- Job: the front stop for a slide-in battery in the steel chassis of a mobile robot. It also ties the chassis walls together.
- Datum: top of the chassis floor plate, on the centre line.
- The two steel walls stand 208 mm apart, inside to inside.
- The battery weighs 16 kg. Its front face is 200 mm wide and 200 mm high, with upright edges rounded to 6 mm, and it rests on the floor plate.
- A tongue on the battery's front lies on the floor: 4 mm thick and 20 mm long. It is 80 mm wide for the 4 mm next to the battery, then tapers to 60 mm at the tip, whose upper edge is chamfered 2 mm. It must be centred and kept from lifting.
- Wheel motors end about 40 mm ahead of the battery's face. Battery leads cross overhead, 222 mm above the floor.
- Load: 24 N when the robot brakes, and the shove of a person pushing the battery home.
- Indoors, wiped with disinfectant. 100 a year.

The battery needs a flat stop and a slot for its tongue; the walls need a tie. One flat plate does all three, so I laser cut it from 4 mm S235, which welds to floor and walls and is coated with them. No fold is needed. The floor weld goes on the front side only: a bead on the battery's side would hold its square lower edge off the plate.

It is 208 mm wide to meet both walls and 216.5 mm high, which keeps it under the battery leads. A 148 × 146.5 mm window takes out the middle. That leaves 30 mm uprights, and the battery's flat face still bears on 20 mm of each.

The notch in the lower edge is 81 mm wide and 4.5 mm high. With 0.5 mm of play each side and above, the seated tongue is centred and can't lift. The battery's front then needs no screws. The taper lets the tongue find its way in by hand: the battery can stand 4 mm off centre between the walls, and the tip has 10.5 mm of room each side. It enters 20 mm before the battery stops, and is fully centred over the last 4 mm.

The model, in FreeCAD:

```python
"""Bulkhead."""

import FreeCAD as App
import Part
from FreeCAD import Vector

SHEET = 1.5
SKIRT_Z = 27
FLOOR_Z = (SKIRT_Z + SHEET, SKIRT_Z + SHEET + 5)
WALL_Y = 104
WALL_T = 4
BULKHEAD_TOP = 250
BATTERY_TONGUE = (20, 80, 4)

high = BULKHEAD_TOP - FLOOR_Z[1]
part = Part.makeBox(WALL_T, 2 * WALL_Y, high, Vector(0, -WALL_Y, 0))

window = Part.makeBox(WALL_T, 2 * WALL_Y - 60, high - 70, Vector(0, -WALL_Y + 30, 35))
corners = [e for e in window.Edges if abs(e.CenterOfMass.x - WALL_T / 2) < 1e-6]
window = window.makeFillet(20, corners)

notch_y = BATTERY_TONGUE[1] + 1
notch_z = BATTERY_TONGUE[2] + 0.5
notch = Part.makeBox(WALL_T, notch_y, 2 * notch_z, Vector(0, -notch_y / 2, -notch_z))  # centres the battery's tongue and holds it down

result = part.cut(window).cut(notch)
Part.show(result)
```
